- Carries torque from a vertical shaft to the hub of a centrifuge rotor: 1,250 Nm rated, 1,870 Nm peak, 345 rpm.
- Heights are from the hub's top face.
- Shaft: 85 mm diameter, ending at +74 mm; 90 mm diameter below −7 mm. It must be free to slide lengthwise. Its key, 22 mm wide and 70 mm long with round ends, is centred at +34 mm and stands 5 mm proud.
- Hub: 225 mm bore; eight M12 threads on a 260 mm circle, the first 22.5° from the key. A roller bearing's outer ring lies in the bore, its top at −32 mm, and must be held down.
- A 190 mm locknut inside the bore reaches −8 mm, the fixed spindle −5 mm.
- A slip ring stands at +80 mm on a 190 mm base, with four M8 screws on a 168 mm circle, the first 30° from the key.
- A housing of 340 mm bore surrounds everything.
- Three a year.

One piece has to centre in the hub, hold the bearing, drive the rotor and carry the slip ring, all on one axis, so I turn it from 42CrMo4. A spigot of 224.85 mm reaches 32 mm down to the bearing's outer ring; its 208 mm bore clears the locknut by 9 mm all round.

The flange is 288 mm across and 20 mm thick. At peak torque its eight screws share 1,870 / 0.13 = 14.4 kN, under 2 kN each, which friction carries.

The boss is 190 mm across, to match the slip ring's base, and 80 mm high. The keyway runs right through, so it can be slotted in one pass and the shaft can slide. The key's straight 48 mm bears on 5 mm of height: 44 kN over 240 mm² is 183 MPa, well within this steel's yield.

The model, in CadQuery:

```python
"""Drive flange."""

import math
import cadquery as cq


def sin(degrees):
    return math.sin(math.radians(degrees))


def cos(degrees):
    return math.cos(math.radians(degrees))


def polar(radius, angle):
    return radius * cos(angle), radius * sin(angle)


def circle_of(count, pcd, start=0):
    return [polar(pcd / 2, start + 360 * k / count) for k in range(count)]


PITCH = {3: 0.5, 4: 0.7, 5: 0.8, 6: 1, 8: 1.25, 10: 1.5, 12: 1.75, 16: 2, 20: 2.5, 24: 3, 30: 3.5}
TAP_DRILL = {3: 2.5, 4: 3.3, 5: 4.2, 6: 5, 8: 6.8, 10: 8.5, 12: 10.2, 16: 14, 20: 17.5, 24: 21}
CLEAR = {3: 3.4, 4: 4.5, 5: 5.5, 6: 6.6, 8: 9, 10: 11, 12: 13.5, 16: 17.5, 20: 22, 24: 26, 30: 33}
ARM_Z = 1420
PEDESTAL_TOP = 1120
BAR_H = 46
SEAT_PLATE_FLOOR = 36
SEAT_PLATE_Z = PEDESTAL_TOP + BAR_H
SPINDLE_Z = SEAT_PLATE_Z + SEAT_PLATE_FLOOR
RADIAL = (150, 225, 35)  # cylindrical roller bearing NU 1030
UPPER_SEAT = 326
HUB_H = 350
HUB_TOP = ARM_Z + HUB_H / 2
HUB_SEAT_DEPTH = HUB_TOP - SPINDLE_Z - UPPER_SEAT
DRIVE_HOLES = circle_of(8, 260, 22.5)
DRIVE_END = 85
DRIVE_KEY = (22, 14, 70)
DRIVE_FLANGE_T = 20
DRIVE_BOSS_H = 80
DRIVE_SPIGOT = HUB_SEAT_DEPTH - RADIAL[2]
HUB_KEYWAY = DRIVE_END / 2 + 5.4
SLIP_HOLES = circle_of(4, 168, 30)


def tap_depths(d, depth=None):
    """How deep a blind hole is threaded, and how deep it is drilled."""
    return depth or 2 * d, (depth or 2 * d) + 3 * PITCH[d]


spigot = (
    cq.Workplane("XY", origin=(0, 0, -DRIVE_SPIGOT))
    .circle((RADIAL[1] - 0.15) / 2)
    .circle(208 / 2)
    .extrude(DRIVE_SPIGOT)
    .faces("<Z")
    .edges()
    .chamfer(1)
)

keyway = cq.Workplane("XY").box(HUB_KEYWAY, DRIVE_KEY[0], DRIVE_BOSS_H, centered=(False, True, False))

thread, core = tap_depths(8)

result = (
    cq.Workplane("XY")
    .circle(288 / 2)
    .extrude(DRIVE_FLANGE_T)
    .edges("%CIRCLE")
    .chamfer(1)
    .faces(">Z")
    .workplane()
    .circle(190 / 2)
    .extrude(DRIVE_BOSS_H - DRIVE_FLANGE_T)
    .faces(">Z")
    .edges()
    .chamfer(1)
    .faces(">Z")
    .workplane()
    .hole(DRIVE_END)
    .edges(cq.selectors.RadiusNthSelector(0))
    .chamfer(1)
    .union(spigot)
    .cut(keyway)
    .copyWorkplane(cq.Workplane("XY", origin=(0, 0, DRIVE_FLANGE_T)))
    .pushPoints(DRIVE_HOLES)
    .hole(CLEAR[12], DRIVE_FLANGE_T)
    .copyWorkplane(cq.Workplane("XY", origin=(0, 0, DRIVE_BOSS_H)))
    .pushPoints(SLIP_HOLES)
    .cboreHole(TAP_DRILL[8], 8, thread, core)
)
```
